Under each arm of a spraying drone, two of these hold a motor controller of about 0.5 kg to the arm tube. The tube is 55 mm in diameter; heights are from its axis. The controller's saddle lies on the tube's upper half, and its underside ends 1 mm above the axis. Two M4 cap screws per clamp, 34 mm either side of the axis, come up from below through clamp and saddle into the controller's metal case. Their heads are 7 mm across. The joint must not creep round or along the tube while the rotor shakes it, and it is wet with spray and washing water. With eight on each aircraft, the yearly need is 32,000.

At 32,000 a year a moulding is the cheap way to a shaped strap, and glass-filled nylon keeps its grip when wet better than a soft plastic would.

The clamp is a half ring with a 55 mm bore and an ear at each side. Its top face lies on the tube's axis. The saddle ends 1 mm higher, so the screws can pull the two together and squeeze the tube before they meet.

The ring is 3 mm thick. More would not fit: at the ear's underside its outside lies 30.2 mm from the axis, and the screw head begins at 30.5. The ears are 4.5 mm thick, since they bend under the screws. The strap is 16 mm wide, 82 mm long over the ears, and its outer sides slope 1.5 degrees so that it leaves the mould. The holes are 4.7 mm, for M4 with some play.

CAD program (CadQuery, mm):

```python
"""Controller clamp."""

import cadquery as cq

TUBE_D = 55
ESC_CLAMP_Y = 34

# sketch in y and z; heights run along x
clamp = (
    cq.Workplane("YZ")
    .circle(TUBE_D / 2 + 3)
    .extrude(10, both=True)
    .union(cq.Workplane("YZ").rect(2 * ESC_CLAMP_Y + 20, 9).extrude(10, both=True))
    .cut(cq.Workplane("YZ").circle(TUBE_D / 2).extrude(10, both=True))
)

# "YX" faces down, so the drafted shapes narrow toward -z
outline = cq.Sketch().rect(2 * ESC_CLAMP_Y + 14, 16).vertices().fillet(4)
clamp = clamp.intersect(cq.Workplane("YX").placeSketch(outline).extrude(40, taper=1.5))

holes = (
    cq.Workplane("YX")
    .pushPoints([(-ESC_CLAMP_Y, 0), (ESC_CLAMP_Y, 0)])
    .circle(4.7 / 2)
    .extrude(4.5, taper=1)
)

result = clamp.cut(holes)
```
